- Closes the aft end of a dry hull at 10 m depth, in fresh and sea water, and carries the robot's tail.
- Datum: centre of the outer face.
- Tube: 123 mm sealing bore, 127 mm outside. O-ring 115 × 3.
- Four rails lie flat at 64.5 mm radius, 56 degrees above and below horizontal on each side. Their M3 screws sit 9 mm ahead of the face.
- Tail bracket: four M4 screws, 6 mm either side of the middle, 30 mm above and 50 mm below centre. It brings 8.3 N m about a vertical axis.
- M10 × 1 fittings: tail cable 10 mm below centre; aerial at the top of the rim and key switch on the right, 29 degrees above horizontal, both 10 mm ahead of the face; charging socket on the left, 20 degrees above horizontal, pointing out and aft at 45 degrees.
- Yearly need: 30.

Sealing diameters must be round and concentric, so the cap is turned from 6061-T6 and then milled for its flats and ports. Anodising protects it from salt water, and two zinc anodes on the rails guard it where the stainless screws break the film.

The spigot is 122.85 mm across with a 118.2 mm groove, which squeezes the O-ring by about a fifth. Most of the floor is 4.5 mm thick. At 0.1 MPa over the 112 mm inside diameter it sees 1.24 × 0.1 × (56 / 4.5)² = 19 MPa.

Two pads keep 10 mm where threads need depth. One takes the bracket's screws and the tail cable, the other the charging socket. The bracket's torque loads each screw with about 8300 / 12 / 2 = 346 N. The rim is 18 mm long, so that the radial fittings land on flats clear of the spigot. The charging socket gets its own 20 mm face, cut at 45 degrees across the edge.

The part in FreeCAD (millimetres):

```python
"""Rear cap. The origin is the centre of its outer face; X points to the robot's left, Y up and Z ahead, into the hull.

REAR_X, PORT_X and RAIL_SCREWS_X are places along the robot, from its nose. Port angles count from the robot's right, hence 180 - angle.
"""

import math
import FreeCAD as App
import Part
from FreeCAD import Vector

HULL_Z = 104  # axis of the pressure hull
TAIL_Z = 94
SPIGOT_D = 122.85
SPIGOT_LONG = 12
ROOM_D = 112
GROOVE_D = 118.2
GROOVE_WIDE = 4
GROOVE_BACK = 4
CAP_D = 130
CAP_FLOOR = 4.5
REAR_X, REAR_RIM, REAR_PAD, REAR_PAD_WIDE, REAR_PAD_TOP, REAR_CORNER = 448, 18, 10, 38, 34, 7
RAIL_ANGLES = (56, 124, 236, 304)
RAIL_R = 64.5
RAIL_SCREWS_X = (166, 314.5, 337.5, 439)
PORT_X, PORT_R, PORT_ANGLES = 438, 63.5, {"aerial": 90, "key": 29}  # M10 x 1 ports in the rear cap's rim
PORT_THREAD = 10
PORT_PITCH = 1
CHARGE_ANGLE, CHARGE_LEAN, CHARGE_SEAT, CHARGE_FACE, CHARGE_PAD = 160, 45, (6.5, 58.5), 20, (54, 10)  # seat: ahead of the cap's face, and radius; the pad inside takes its thread
BRACKET_BOLTS = (12, 80)
PITCHES = {2: 0.4, 2.5: 0.45, 3: 0.5, 4: 0.7, 5: 0.8}
LEAD_IN = 0.5
SIDES = (-1, 1)
Z_AXIS = Vector(0, 0, 1)


def polar(r, angle):
    return r * math.cos(math.radians(angle)), r * math.sin(math.radians(angle))


def grid(wide, high):
    return [(i * wide / 2, j * high / 2) for i in SIDES for j in SIDES]


def turned(*corners):
    """A round piece, from diameters and heights."""
    points = [Vector(0, d / 2, z) for d, z in corners]
    face = Part.Face(Part.makePolygon(points + points[:1]))
    return face.revolve(Vector(0, 0, 0), Z_AXIS, 360)


def tapped(at, along, size, depth, through=False, pitch=0):
    """Tool for a drilled hole with its point and thread."""
    step = pitch or PITCHES[size]
    d = round(size - step, 2)
    drill_depth = depth + (3 if through else 1.6) * step
    tap_depth = depth + (2 * step if through else 0)
    tool = turned((0, 0), (size, 0), (size, -tap_depth), (d, -tap_depth), (d, -drill_depth), (0, -drill_depth - 0.3 * d))
    place = App.Placement(Vector(*at), App.Rotation(Vector(0, 0, -1), Vector(*along)))
    return tool.transformed(place.toMatrix())


def spigot(end, way):
    """Outline of a spigot from its end toward its shoulder: lead-in and O-ring groove."""
    return [(SPIGOT_D - 2 * LEAD_IN, end), (SPIGOT_D, end + way * 3 * LEAD_IN), *((d, end + way * z) for d, z in (
        (SPIGOT_D, GROOVE_BACK), (GROOVE_D, GROOVE_BACK), (GROOVE_D, GROOVE_BACK + GROOVE_WIDE), (SPIGOT_D, GROOVE_BACK + GROOVE_WIDE)))]


def flats(angles, r, z):
    return [Part.makeBox(10, 60, z[1] - z[0], Vector(r, -30, z[0])).rotated(Vector(0, 0, 0), Z_AXIS, angle) for angle in angles]


def cap_blank(rim):
    """A solid blank with its outer face on z = 0 and its spigot up."""
    top = rim + SPIGOT_LONG
    return turned((0, 0), (CAP_D - 2 * LEAD_IN, 0), (CAP_D, LEAD_IN), (CAP_D, rim), (SPIGOT_D, rim), *spigot(top, -1)[::-1], (0, top))


def line(start, end):
    return Part.LineSegment(Vector(*start, CAP_FLOOR), Vector(*end, CAP_FLOOR)).toShape()


def arc(centre, r, start, end):
    """An arc on the cap's floor, between two angles."""
    points = [Vector(*centre, CAP_FLOOR) + Vector(*polar(r, angle), 0) for angle in (start, (start + end) / 2, end)]
    return Part.Arc(*points).toShape()


REAR_PORT_ANGLES = [180 - angle for angle in PORT_ANGLES.values()]
REAR_CAP_HOLES = ([tapped((*polar(RAIL_R, angle), REAR_X - RAIL_SCREWS_X[-1]), (*polar(-1, angle), 0), 3, 5.8) for angle in RAIL_ANGLES]
                  + [tapped((*polar(PORT_R, angle), REAR_X - PORT_X), (*polar(-1, angle), 0), PORT_THREAD, PORT_R - ROOM_D / 2 + 0.3, True, PORT_PITCH) for angle in REAR_PORT_ANGLES])
TAIL_PORT_HOLE = tapped((0, TAIL_Z - HULL_Z, 0), (0, 0, 1), PORT_THREAD, REAR_PAD, True, PORT_PITCH)
CHARGE_PORT = (App.Placement(Vector(0, 0, 0), App.Rotation(Z_AXIS, 180 - CHARGE_ANGLE))
               * App.Placement(Vector(CHARGE_SEAT[1], 0, CHARGE_SEAT[0]), App.Rotation(Vector(0, 1, 0), 90 + CHARGE_LEAN)))
CHARGE_PORT_HOLE = tapped(CHARGE_PORT.Base, CHARGE_PORT.Rotation.multVec(Vector(0, 0, -1)), PORT_THREAD, REAR_PAD, True, PORT_PITCH)
BRACKET_TAPS = [tapped((x, y + TAIL_Z - HULL_Z, 0), (0, 0, 1), 4, 6) for x, y in grid(*BRACKET_BOLTS)]


def rear_cap_pocket():
    """The floor is thinned round two pads, which take the yaw bracket's screws and the charging socket."""
    room_r = ROOM_D / 2
    corner_r = room_r - REAR_CORNER  # the corners' centres along the wall
    x, top = REAR_PAD_WIDE / 2, REAR_PAD_TOP
    low = math.degrees(math.acos((x + REAR_CORNER) / corner_r))
    left, right = polar(corner_r, 180 + low), polar(corner_r, -low)

    # corners between the charging socket's pad and the wall
    angle = 180 - CHARGE_ANGLE
    pad_at, pad_r = CHARGE_PAD
    gap = pad_r + REAR_CORNER
    swing = math.degrees(math.acos((corner_r**2 + pad_at**2 - gap**2) / (2 * corner_r * pad_at)))
    bend = math.degrees(math.acos((pad_at**2 + gap**2 - corner_r**2) / (2 * pad_at * gap)))

    outline = Part.Wire([
        line((x, right[1]), (x, top - REAR_CORNER)),
        arc((x - REAR_CORNER, top - REAR_CORNER), REAR_CORNER, 0, 90),
        line((x - REAR_CORNER, top), (REAR_CORNER - x, top)),
        arc((REAR_CORNER - x, top - REAR_CORNER), REAR_CORNER, 90, 180),
        line((-x, top - REAR_CORNER), (-x, left[1])),
        arc(left, REAR_CORNER, 0, low - 180),
        arc((0, 0), room_r, 180 + low, angle + swing),
        arc(polar(corner_r, angle + swing), REAR_CORNER, angle + swing, angle - bend),
        arc(polar(pad_at, angle), pad_r, 180 + angle - bend, 180 + angle + bend),
        arc(polar(corner_r, angle - swing), REAR_CORNER, angle + bend, angle - swing),
        arc((0, 0), room_r, angle - swing, -low),
        arc(right, REAR_CORNER, -low, -180),
    ])
    return Part.Face(outline).extrude(Vector(0, 0, REAR_PAD - CAP_FLOOR))


room = Part.makeCylinder(ROOM_D / 2, REAR_RIM + SPIGOT_LONG + 1 - REAR_PAD, Vector(0, 0, REAR_PAD))
room = room.rotated(Vector(0, 0, 0), Z_AXIS, -90)
room = room.fuse(rear_cap_pocket()).removeSplitter()
charge_face = Part.makeCylinder(CHARGE_FACE / 2, CHARGE_FACE).transformed(CHARGE_PORT.toMatrix())

cap = cap_blank(REAR_RIM).cut(room)
for tool in [
    *flats(RAIL_ANGLES, RAIL_R, (-1, REAR_RIM + 1)),
    *flats(REAR_PORT_ANGLES, PORT_R, (-1, REAR_RIM + 1)),
    charge_face,
    *REAR_CAP_HOLES, TAIL_PORT_HOLE, CHARGE_PORT_HOLE, *BRACKET_TAPS,
]:
    cap = cap.cut(tool)

result = cap.removeSplitter()
Part.show(result)
```
